The leg joins a wheel to a suspension arm and encloses its drive chain. Datum is the axle, y up. Outboard, at y = 0, a bearing housing's 80 mm pilot sits in a 15 mm welded pad, whose bore runs on through the leg's wall. At y = 499 a 73 mm sprocket enters, and must move 3 mm down and 17 mm up; its mounting pad reaches y = 602. Inboard, an M12 screw head, 18 mm across, is reached at y = 0 under a cover with four M4 screws on a 36 mm circle. The chain loop is 122 mm wide and reaches y = -61. A 60 x 100 mm steel arm is welded on behind, from y = 290 to 390. A removable cover closes the foot with an M5 screw fore and aft, and a ribbed plug closes the top. The wheel brings 3.2 kN, 185 mm outboard, and 2.5 kN sideways at the ground, 265 mm down; the chain pulls 18 kN. Mud and water; 100 a year.

One closed tube can be both leg and chain case. I use S355 box section, 140 x 70 x 4 mm: its 132 mm inside leaves 5 mm on each side of the chain.

The weakest section is at the axle, where the 80 mm bore opens the outer wall. The wheel's 1.25 kN m over 20,100 mm³ gives 62 MPa there, and the chain adds about 35.

The tube is sawn square to 674 mm, from y = -65, just below the chain, to 609, just above the pad. Both broad faces are then milled. The outer one gets the bore and a 78 mm wide slot, 98 mm long, for the sprocket and its travel. The inner one gets a 24 mm hole that passes the screw head, with four M4 holes round it. The open foot admits the large sprocket and chain, and 5.5 mm holes 16 mm above its edge take the cover's screws.

The part in CadQuery (millimetres):

```python
"""Front leg."""

import math
import cadquery as cq

AXLE_Z = 265
CLEAR = {3: 3.4, 4: 4.5, 5: 5.5, 6: 6.6, 8: 9, 10: 11, 12: 13.5, 16: 17.5}


def sin(a):
    return math.sin(math.radians(a))


def cos(a):
    return math.cos(math.radians(a))


def ring(d, count, start=45):
    return [(d / 2 * cos(start + k * 360 / count), d / 2 * sin(start + k * 360 / count)) for k in range(count)]


LEG_BOX = (70, 140, 4)
LEG_TOP = 874
FRONT_LEG_FOOT = 200
SOLE_SCREW_Z = 16
CAP_HOLE = 24
CAP_SCREWS = ring(36, 4)
DRIVE_Z = 764
SLACKEN, TAKE_UP = 3, 17  # the gearmotor's way down and up: enough for 2.7% of wear in the chain
HUB_PILOT = 80
GEAR_WINDOW = 78
WINDOW_UP = (TAKE_UP - SLACKEN) / 2


def upright_box(foot, top):
    """Leg section with y up and z outward."""
    across, deep, wall = LEG_BOX
    plane = cq.Workplane("XZ", origin=(0, foot, 0))
    outside = plane.rect(deep, across).extrude(foot - top).edges("|Y").fillet(2 * wall)
    inside = plane.rect(deep - 2 * wall, across - 2 * wall).extrude(foot - top).edges("|Y").fillet(wall)
    return outside.cut(inside)


foot = FRONT_LEG_FOOT

across, deep, wall = LEG_BOX
hub_pilot = cq.Workplane("XY").circle(HUB_PILOT / 2).extrude(across)
gear_window = (
    cq.Workplane("XY")
    .center(0, DRIVE_Z - AXLE_Z + WINDOW_UP)
    .slot2D(SLACKEN + TAKE_UP + GEAR_WINDOW, GEAR_WINDOW, 90)
    .extrude(across)
)
cap_hole = cq.Workplane("XY").circle(CAP_HOLE / 2).extrude(-across)
cap_screws = cq.Workplane("XY").pushPoints(CAP_SCREWS).circle(4 / 2).extrude(-across)
sole_screws = (
    cq.Workplane("YZ")
    .center(foot - AXLE_Z + SOLE_SCREW_Z, 0)
    .circle(CLEAR[5] / 2)
    .extrude(deep, both=True)
)

leg = (
    upright_box(foot - AXLE_Z, LEG_TOP - AXLE_Z)
    .cut(hub_pilot)
    .cut(gear_window)
    .cut(cap_hole)
    .cut(cap_screws)
    .cut(sole_screws)
)

result = leg
```
